This gear drives the hollow input shaft of the reducer that rolls a robot's forearm. Take the shaft's end face as zero: it has a Ø36 bore and six M4 threads, 4.5 mm deep, on a 45 mm circle. A Ø24 cable tube passes through the shaft and turns at another speed. The pinion has 27 teeth of module 1 at 20° pressure angle, lies 41.5 mm off the axis, and its teeth stand from 1 to 10.5 mm. The housing leaves a round room of Ø61 that ends at 13.5 mm. At peak the pinion delivers 1.44 N m; the wheel runs at up to 2,830 rpm, in grease and both ways. One is needed per robot, 800 a year.

From the centre distance, 2 × 41.5 - 27 gives 56 teeth. The tip diameter is 58 mm, which leaves 1.5 mm all round in the housing.

Axial room is tight. The wheel is 8 mm wide and the M4 heads add 4, so 1.5 mm remains before the end wall. Of the width, 7 mm meshes. The tooth force is 1.44 / 0.0135 = 107 N, or about 107 / (7 × 0.42) = 36 MPa of bending. Speed and reversals make wear the real duty, hence 16MnCr5, hobbed and case-hardened.

A spigot 4 mm long fits the shaft's Ø36 bore and centres the wheel; it is ground after hardening. The corner behind it has a 0.5 mm radius against quench cracks. The Ø28 bore clears the cable tube by 2 mm all round.

Six Ø4.5 holes go straight through, without counterbores, which keeps the full section under the screws.

The model, in build123d:

```python
"""J4 wheel."""

import math
from typing import NamedTuple
from build123d import *

FRONT = (1, 0, 0)
LEFT = (0, 1, 0)
UP = (0, 0, 1)
FIT = 0.03  # a pilot is this much under its bore
LEAD = 0.5  # lead-in chamfer
POINT, JIG_POINT = 140, 118  # carbide drills, and the drill press's
PITCH = {3: 0.5, 4: 0.7, 5: 0.8, 6: 1, 8: 1.25, 10: 1.5, 12: 1.75, 16: 2, 20: 2.5}
TAP_DRILL = {3: 2.5, 4: 3.3, 5: 4.2, 6: 5, 8: 6.8, 10: 8.5, 12: 10.2}
CLEAR = {3: 3.4, 4: 4.5, 5: 5.5, 6: 6.6, 8: 9, 10: 11, 16: 18, 20: 22}


def facing(at, way):
    """The plane through at whose z looks that way."""
    return Plane(at, x_dir=LEFT if abs(way[0]) == 1 else FRONT, z_dir=way)


def level(z, way=UP):
    return facing((0, 0, z), way)


def polar(r, angle):
    return r * math.cos(math.radians(angle)), r * math.sin(math.radians(angle))


def ring(count, pcd, start=0):
    return [polar(pcd / 2, start + 360 * k / count) for k in range(count)]


class Holes(NamedTuple):
    """Drilled holes. kind: plain, reamed, tapped (d is the thread) or flat (a counterbore or spot face). Blind ones end in the drill's point."""
    face: Plane
    spots: list
    d: float
    depth: float
    kind: str = "plain"
    blind: bool = False
    fine: float = 0  # the pitch, if it isn't coarse
    jig: bool = False  # made on the drill press, whose reamer goes to the hole's floor

    @property
    def pitch(self):
        return self.fine or PITCH[self.d] if self.kind == "tapped" else 0

    @property
    def drill(self):
        return TAP_DRILL[self.d] if self.pitch and not self.fine else self.d - self.fine - 0.2 * (self.kind == "reamed")

    @property
    def drilled(self):
        """Depth of the drill's full diameter."""
        return self.depth + self.blind * (0.6 * (not self.jig) if self.kind == "reamed" else 2.5 * self.pitch)

    def cut(self):
        r, core = self.d / 2, self.drill / 2
        tip = self.drilled + self.blind * core / math.tan(math.radians((JIG_POINT if self.jig else POINT) / 2))
        end = [(core, -self.depth), (core, -self.drilled)] if self.drilled > self.depth else []
        hole = turned([(0, 0), (r, 0), (r, -self.depth), *end, (0, -tip)])
        with Locations(self.face), Locations(*self.spots):
            add(hole, mode=Mode.SUBTRACT)


def machine(*features):
    for feature in features:
        feature.cut()


def outline(corners, plane=Plane.XY):
    """A face through corners (u, v) or (u, v, radius)."""
    with BuildSketch() as sketch:
        with BuildLine():
            Polyline(*[c[:2] for c in corners], close=True)
        make_face()
        for u, v, r in (c for c in corners if len(c) > 2 and c[2]):
            fillet(sketch.vertices().sort_by_distance((u, v, 0))[0], r)
    face = sketch.face()
    return plane.location * (face if face.normal_at().Z > 0 else -face)


def turned(profile, plane=Plane.XY):
    """A solid of revolution about the plane's z, through (r, z) or (r, z, radius)."""
    with BuildPart() as solid:
        revolve(outline(profile, Plane.XZ), Axis.Z)
    return plane.location * solid.part


class Steps(NamedTuple):
    """A turned piece along z: (diameter, z at which it ends) from start upward, outside and inside."""
    outside: list
    inside: list = []
    start: float = 0
    lead: float = LEAD
    nose: float = 0  # length of a 20 degree lead-in at the start, for a seal's lip

    def contour(self, inner=False):
        """(r, z) from the bottom to the top, with every outer corner chamfered and slight steps ramped."""
        steps, way, z, points = self.inside if inner else self.outside, -1 if inner else 1, self.start, []
        for k, (d, end) in enumerate(steps):
            r, c = d / 2, self.lead if d else 0
            below = not k or way * (d - steps[k - 1][0]) > 2 * c
            above = k == len(steps) - 1 or way * (d - steps[k + 1][0]) > 2 * c
            ramps = [0 <= n < len(steps) and 0 < way * (steps[n][0] - d) <= 2 * c for n in (k - 1, k + 1)]
            points += [(r - way * c, z), (r, z + c)] if below and c else [(r, z + ramps[0])]
            points += [(r, end - c), (r - way * c, end)] if above and c else [(r, end - ramps[1])]
            z = end
        if self.nose and not inner:
            r = steps[0][0] / 2
            points[:2] = [(r - self.nose * math.tan(math.radians(20)), self.start), (r, self.start + self.nose)]
        return points

    def section(self):
        bore = self.contour(True) or [(0, self.start), (0, self.outside[-1][1])]
        return outline(self.contour() + bore[::-1], Plane.XZ)


def flank(module, teeth, backlash):
    """One side of a tooth of 20 degrees pressure angle: (radius, degrees from the tooth's middle), root to tip."""
    pitch = module * teeth / 2
    base, root, tip = pitch * math.cos(math.radians(20)), pitch - 1.25 * module, pitch + module

    def roll(r):
        angle = math.acos(min(base / r, 1))
        return math.tan(angle) - angle

    half = (math.pi * module / 2 - backlash) / (2 * pitch) + roll(pitch)
    return [(r, math.degrees(half - roll(r))) for r in (root, (root + pitch) / 2, pitch, (pitch + tip) / 2, tip + 0.25 * module)]


def tooth_gap(module, teeth, backlash):
    """The room between two teeth, centred on +x."""
    side = [(r, 180 / teeth - angle) for r, angle in flank(module, teeth, backlash)]
    left, right = ([polar(r, way * angle) for r, angle in side] for way in (1, -1))
    with BuildSketch() as gap:
        with BuildLine():
            Spline(left)
            Spline(right)
            Line(left[0], right[0])
            Line(left[-1], right[-1])
        make_face()
    return gap.face()


def cut_teeth(module, teeth, z0, z1):
    """Spur teeth; one of them stands on +x."""
    with BuildSketch(Plane.XY.offset(z0)) as gaps:
        with PolarLocations(0, teeth, 180 / teeth):
            add(tooth_gap(module, teeth, BACKLASH))
    extrude(gaps.sketch, z1 - z0, dir=UP, mode=Mode.SUBTRACT)


J4_BORE = 36  # free bore for cables
J4_IPCD = 45  # input bolt circle
J4_IM = 4  # input threads, six, for a pulley or rotor
J4_MODULE, J4_TEETH = 1, (27, 56)  # the pinion passes the seat of its motor's pilot
BACKLASH = 0.08
J4_WHEEL_W, J4_WHEEL_BOLTS = 8, ring(6, J4_IPCD)
J4_WHEEL = Steps([(J4_BORE - FIT, 0), (J4_MODULE * (J4_TEETH[1] + 2), J4_WHEEL_W)], [(28, J4_WHEEL_W)], -4)
J4_WHEEL_HOLES = [Holes(level(J4_WHEEL_W), J4_WHEEL_BOLTS, CLEAR[J4_IM], J4_WHEEL_W)]


def round_corner(piece, d, z):
    """A sharp inside corner would crack in the quench."""
    fillet(piece.edges().filter_by(GeomType.CIRCLE).sort_by_distance((d / 2, 0, z))[0], LEAD)


ROLL_TEETH = 36
ROLL_AXLE = 10


def make_feed_roll():
    with BuildPart() as roll:
        revolve(Steps([(ROLL_TEETH + 2, 8), (ROLL_TEETH - 1.2, 20)], [(ROLL_AXLE, 20)], 0.2, 0).section(), Axis.Z)
        cut_teeth(1, ROLL_TEETH, 0.2, 8)
    return roll.part


roll = make_feed_roll()

with BuildPart() as wheel:
    revolve(J4_WHEEL.section(), Axis.Z)
    round_corner(wheel, *J4_WHEEL.outside[0])
    machine(*J4_WHEEL_HOLES)
    cut_teeth(J4_MODULE, J4_TEETH[1], 0, J4_WHEEL_W)

result = wheel.part
```
